Wheels decorate a toy robot's shoulders. Each shoulder is made in two halves, and each half carries half the width of a black tyre. One design must serve all four halves. Heights are from the shoulder's parting plane, along the wheel's axis.

- Above the axis a round drum stands free. It is 33.4 mm across at the parting plane and 32.9 mm at its end face, at height 10.5 mm.
- Below the axis the shoulder's block surrounds the drum up to height 13 mm, except toward the torso, where it ends 16.5 mm from the axis. A round recess in it, 38 mm across, begins at 10.5 mm.
- Toward the torso a round boss stands out from the block, to 19.6 mm from the axis and up to height 9.6 mm. At the parting plane its top is 0.4 mm below the axis.
- A hub cap, 30 mm across, has its back at 12.6 mm. Its 4 mm peg goes through into the drum and is cemented.
- A guard on the cap passes 20.8 mm from the axis, and over the wheel at 14.2 mm.
- The wheel should look like one whole tyre with tread, and must not turn.
- 240,000 a year.

Nothing rolls on this tyre, so it needs no rubber. Black ABS holds its shape and is drawn along the wheel's axis.

Below the axis there is room only above height 10.5 mm, but above it the whole drum shows. The tyre is therefore a disc, 37.6 mm across and reaching to 14 mm, with a skirt on its upper half that runs on to the parting plane. There it meets the skirt of the other half, and the two look like one tyre 28 mm wide.

The skirt is about 2 mm thick and clears the drum by 0.1 to 0.15 mm. One end stops 0.5 mm above the shoulder's block, and the end toward the torso 0.9 mm above the boss, which keeps the tyre from turning.

A web 2.1 mm thick is clamped between the drum and the hub cap. The peg passes through a 4.4 mm hole, so the tyre needs no fastening of its own.

Tread grooves, 0.5 mm deep, run along the axis every 20 degrees. They widen from 0.7 mm at the parting plane to about 1.4 mm at the outer edge, and so draw with the rest.

The model, in CadQuery:

```python
"""Shoulder tyre."""

import math
import cadquery as cq

DRAFT = 1.5

TYRE_D = 37.6
HUB_D = 30
DRUM_Y = 10.5
DRUM_D = 33.4
TYRE_Y = 14
HUB_PEG = 4
HUB_FLOOR = 12.6


def make_shoulder_tyre():
    """Half a tyre, about its own axis z; over the drum its tread runs on to the seam."""
    r = TYRE_D / 2
    profile = (
        cq.Sketch()
        .polygon([
            (HUB_PEG / 2 + 0.2, DRUM_Y),
            (DRUM_D / 2 - 0.15, DRUM_Y),
            (DRUM_D / 2 + 0.15, 0),
            (r, 0),
            (r - 0.3, 12),
            (r - 2.2, TYRE_Y),
            (HUB_D / 2 + 0.3, TYRE_Y),
            (HUB_D / 2 + 0.1, HUB_FLOOR),
            (HUB_PEG / 2 + 0.2, HUB_FLOOR),
            (HUB_PEG / 2 + 0.2, DRUM_Y),
        ])
        .vertices(cq.selectors.NearestToPointSelector((r - 0.3, 12, 0)))
        .fillet(1.5)
        .reset()
        .vertices(cq.selectors.NearestToPointSelector((r - 2.2, TYRE_Y, 0)))
        .fillet(1)
        .reset()
    )
    tyre = (
        cq.Workplane(cq.Plane(origin=(0, 0, 0), xDir=(0, -1, 0), normal=(-1, 0, 0)))
        .placeSketch(profile)
        .revolve(360, (0, 0, 0), (0, 1, 0))
    )

    # tread grooves, drawn at their wide top and narrowing downward by the draft
    height = TYRE_Y + 0.1
    spread = 2 * height * math.tan(math.radians(DRAFT))
    groove = (
        cq.Workplane(cq.Plane(origin=(0, 0, TYRE_Y), xDir=(1, 0, 0), normal=(0, 0, -1)))
        .rect(1.5 + spread, 0.7 + spread)
        .extrude(height, taper=DRAFT)
    )
    grooves = (
        cq.Workplane("XY")
        .polarArray(r + 0.25, 10, 360, 18)
        .eachpoint(groove.val())
    )
    tyre = tyre.cut(grooves)

    # the open half, below the drum's top
    opening = (
        cq.Workplane("XY", origin=(0, -12.25, -0.1))
        .rect(50, 25.5)
        .extrude(DRUM_Y + 0.1, taper=DRAFT)
    )
    return tyre.cut(opening)


result = make_shoulder_tyre()
```
